- Job: one of a pair that anchors the base pin of a clamping cylinder above a grapple's upper tube.
- Datum: base pin axis; y to the rear, z up.
- The cylinder's cross tube, 78 mm long, turns between the pair. A pin collar with a 39.6 × 9 mm spigot is welded outside each plate.
- Upper tube: 100 mm square, 12 mm corners, centre y 16, z -195, top leaning 18° forward.
- Behind the tube, a 10 mm flange falls 27° to the rear. Its upper face starts at y 61, z -147 and is 65 mm wide. It needs bracing.
- A 32 mm bar and reamer must pass along the jaws' hinge axis, at y -77, z -135.
- Load per plate: 31 kN to the rear, 4.5° upward.
- Two pairs per grapple, 2,000 a year; outdoors.

The pin sits well above the tube and is pushed rearward, so this is a short cantilever. I cut it by laser from 10 mm S355. Just above the tube it is about 122 mm wide, leaving out the heel's sweep, and bending there is 31.3 kN × 132 mm / 24,800 mm³ = 167 MPa.

The hinge axis limits the front edge. A waist keeps it about 18 mm from that axis, enough for the 16 mm radius of the bar. The foot saddles the tube, with a toe 24 mm ahead of its front face and 50 mm down it.

At the rear a heel runs down the flange to 10 mm short of its edge. It spreads the load and braces the flange. The waist and the heel are swept with 80 mm radii. The highest stress is expected in the heel, an estimated 316 MPa against a yield of 355, so it needs a proof load.

The eye has a 58 mm radius round a 40 mm hole for the collar.

The part in CadQuery (millimetres):

```python
"""Tower plate."""

from math import acos, cos, degrees, radians, sin
import cadquery as cq


def turn(point, angle):
    """A side-view point, turned about the origin."""
    c, s = cos(radians(angle)), sin(radians(angle))
    return cq.Vector(point.x * c - point.y * s, point.x * s + point.y * c)


def back(behind, up):
    """A side-view point, measured from the foot of the leaning mounting face."""
    return cq.Vector(0, BACK_Z) + turn(cq.Vector(behind, up), LEAN)


def on_flange(out, up=0):
    """A side-view point, measured from the root of the top flange's upper face."""
    return back(0, LATCH_UP + POCKET_H) + turn(cq.Vector(out, PLATE + up), LEAN - FLANGE_DROOP)


def tangent(point, radius, side):
    """Where a line from the point touches a circle about the origin."""
    return turn(point.normalized() * radius, side * degrees(acos(radius / point.Length)))


PLATE = 10
SADDLE_PLAY = 1
LEAN, BACK_Z = 18, 74
TUBE = 100
TUBE_R = 12
UPRIGHT_L = 300
BACK_H = 2 * TUBE + UPRIGHT_L
LAND = 10
POCKET_H, LATCH_UP = 419, 56
FLANGE_W = 65
FLANGE_DROOP = 45
HINGE, BASE_PIN = cq.Vector(-280, 547), cq.Vector(-203, 682)
TOWER_R = 58
TOWER_WRAP = 50
BROAD_TOE = 24
TOWER_SWEEP = 80
LUG_HOLE = 40
BAR_ROOM = 20  # the waist stands back from the hinge axis, for the bar and the reamer


def cheek(pin, radius, corners, crook):
    """A plate with an eye round the pin, saddled on the upper tube."""
    corners = [corner - pin for corner in corners]
    first, last = corners[0], corners[-1]
    start = tangent(last, radius, 1)
    plate = (
        cq.Workplane("YZ")
        .circle(LUG_HOLE / 2)
        .moveTo(start.x, start.y)
        .threePointArc((0, radius), tangent(first, radius, -1))
        .polyline(corners, includeCurrent=True)
        .close()
        .extrude(PLATE / 2, both=True)
        .edges(
            cq.selectors.NearestToPointSelector((0, first.x, first.y))
            + cq.selectors.NearestToPointSelector((0, last.x, last.y))
        )
        .fillet(crook)
    )
    centre = back((SADDLE_PLAY - TUBE) / 2, BACK_H - TUBE / 2) - pin
    saddle = (
        cq.Workplane("YZ")
        .rect(TUBE + SADDLE_PLAY, TUBE)
        .extrude(PLATE, both=True)
        .edges("|X")
        .fillet(TUBE_R)
        .rotate((0, 0, 0), (1, 0, 0), LEAN)
        .translate((0, centre.x, centre.y))
    )
    return plate.cut(saddle)


waist = HINGE + cq.Vector(BAR_ROOM, 0)
toe = [(-TUBE - BROAD_TOE, 0), (-TUBE - BROAD_TOE, -TOWER_WRAP), (-TUBE / 2, -TOWER_WRAP)]
foot = [back(behind, BACK_H + up) for behind, up in toe]
# The heel runs down the top flange and braces it
heel = [on_flange(-2 * PLATE), on_flange(FLANGE_W - LAND), on_flange(FLANGE_W - LAND, PLATE), on_flange(0, PLATE)]

result = cheek(BASE_PIN, TOWER_R, [waist, *foot, *heel], TOWER_SWEEP)
```
